Job: the hand lever that locks a drone's folding arm open. 480 a year, outdoors, greased.

Datum: its pivot pin's axis; x along the shut handle, y toward the arm.

- Pin 16 × 30 mm. An M8 stud crosses it from −x and ends at x 12.
- The handle pushes on a bronze seat, 31 mm wide with a 12.5 mm slot for the stud. Its hollow has radius 11.1 about (−3.4, −0.4).
- It opens 65° away from the arm and must then let stud and handle swing out together.
- A safety catch, 12 mm wide, turns on a 3 mm pin at (53, 0). Its button comes through the back at x 34 to 46; its 5 mm spring stands at x 66, foot at y −6.5.
- The arm's surface is at y 16; a keeper reaches down to y 8.5 at x 49.

Pull: 3.5 kN shut, 5.5 kN in flight. Hand force: 100 N at most.

Pull, cam and lever all meet at the pin, so I cut the cam and both bores in one set-up, from 7075-T6.

The cam has radius 11 and sits 3.5 mm off the pin's axis, 7° past centre when shut, so the pull keeps it closed. A flat on the cam frees the stud once the handle stands out. At the pin the handle is 30 mm wide around a 12.5 mm slot: 5,500 / (17.5 × 16) is 20 MPa on the bores.

Beyond the cam it tapers to a channel 18 mm wide, which houses the catch. The cheeks stop at y 8, under the keeper. A window in the back passes the catch's button, and a round pocket in the floor seats its spring.

The lever is 120 mm long. I estimate 80 N to shut it when greased; this needs a test, as friction makes most of it.

The model, in CadQuery:

```python
"""Latch handle. A channel with a cam in each cheek, and a window for the catch's button. The cam's flat frees the stud when the handle stands out."""

import math
import cadquery as cq

sin = lambda degrees: math.sin(math.radians(degrees))
cos = lambda degrees: math.cos(math.radians(degrees))
LATCH_PIN_D = 16
SHORT_PIN_L = 30
HANDLE_SWING = 65
SLOT_W = 12.5
CAM_R, CAM_THROW, CAM_OVER, CAM_FLAT, CAM_FLAT_LEAN = 11, 3.5, 7, 10.5, 12  # the cam passes centre CAM_OVER degrees before it is shut
HANDLE_L, HANDLE_W, HANDLE_CHEEK, HANDLE_CHEEK_L, HANDLE_FLOOR, HANDLE_BACK = 120, 18, 8, 56, -4.05, -8
CATCH_AT = (53, 0)
CATCH_PIN_D = 3
CATCH_PIN_PRESS = 0.03
CATCH_WINDOW = (-26.5, -4)
SPRING_A = 66
SPRING_D = 5
SPRING_FOOT = -6.5


def outline(corners, plane="XY"):
    """A closed outline through corners (x, y) or (x, y, radius); the first corner is sharp."""
    points = [cq.Vector(c[0], c[1]) for c in corners]
    path = cq.Workplane(plane).moveTo(points[0].x, points[0].y)
    for k, (corner, here) in enumerate(zip(corners[1:], points[1:]), 1):
        if len(corner) < 3:
            path = path.lineTo(here.x, here.y)
            continue
        radius = corner[2]
        back, on = (points[k - 1] - here).normalized(), (points[(k + 1) % len(points)] - here).normalized()
        half = back.getAngle(on) / 2
        start = here + back * (radius / math.tan(half))
        middle = here + (back + on).normalized() * (radius / math.sin(half) - radius)
        end = here + on * (radius / math.tan(half))
        path = path.lineTo(start.x, start.y).threePointArc((middle.x, middle.y), (end.x, end.y))
    return path.close()


def both_sides(half):
    """The whole outline, anticlockwise, from its half on +y."""
    return [(c[0], -c[1], *c[2:]) for c in half] + half[::-1]


def way_through(x0, x1):
    """A cutter as wide as the slot, with rounded corners, from x0 to x1."""
    return cq.Workplane("XY").box(x1 - x0, 40, SLOT_W).edges("|Y").fillet(3.2).translate(((x0 + x1) / 2, 0, 0))


CAM_AT = (-CAM_THROW * cos(CAM_OVER), -CAM_THROW * sin(CAM_OVER))
HANDLE_FLOOR_FROM = -HANDLE_FLOOR * sin(HANDLE_SWING) - math.sqrt(LATCH_PIN_D ** 2 / 4 - HANDLE_FLOOR ** 2) * cos(HANDLE_SWING)  # the end of the floor meets the stud when the handle is open

cam = cq.Workplane("XY").center(*CAM_AT).circle(CAM_R).extrude(SHORT_PIN_L / 2, both=True)
piece = cam.union(
    outline([(CAM_AT[0], -CAM_FLAT), (14, -CAM_FLAT, 12), (24, HANDLE_BACK, 12), (HANDLE_L, HANDLE_BACK, 2), (HANDLE_L, HANDLE_FLOOR + 2, 2), (HANDLE_CHEEK_L + 10, HANDLE_FLOOR + 2, 6),
             (HANDLE_CHEEK_L, HANDLE_CHEEK, 3), (20, HANDLE_CHEEK, 12), (8, CAM_AT[1] + CAM_R, 12), (CAM_AT[0], CAM_AT[1] + CAM_R)])
    .extrude(SHORT_PIN_L / 2, both=True)
)

below_flat = cq.Workplane("XY").box(40, 20 - CAM_FLAT, 40).translate((0, -(20 + CAM_FLAT) / 2, 0))
for lean in (0, CAM_FLAT_LEAN):
    piece = piece.cut(below_flat.rotate((0, 0, 0), (0, 0, 1), -lean))

piece = piece.intersect(
    outline(both_sides([(-20, SHORT_PIN_L / 2), (12, SHORT_PIN_L / 2, 10), (26, HANDLE_W / 2, 10), (HANDLE_L + 1, HANDLE_W / 2)]), "XZ")
    .extrude(20, both=True)
)

channel = (
    cq.Workplane("XY")
    .box(HANDLE_L + 21, 20 - HANDLE_FLOOR, SLOT_W, centered=(False, False, True))
    .translate((-20, HANDLE_FLOOR, 0))
)
piece = (
    piece.cut(channel)
    .cut(way_through(-20, HANDLE_FLOOR_FROM))
    .cut(way_through(*[CATCH_AT[0] + a for a in CATCH_WINDOW]))
)

stud_hole = cq.Workplane("XY").circle(LATCH_PIN_D / 2).extrude(20, both=True)
catch_hole = cq.Workplane("XY").center(*CATCH_AT).circle((CATCH_PIN_D - CATCH_PIN_PRESS) / 2).extrude(20, both=True)
spring_seat = (
    cq.Workplane("XZ", origin=(SPRING_A, HANDLE_FLOOR, 0))
    .circle((SPRING_D + 0.4) / 2)
    .extrude(HANDLE_FLOOR - SPRING_FOOT)
)

result = piece.cut(stud_hole).cut(catch_hole).cut(spring_seat)
```
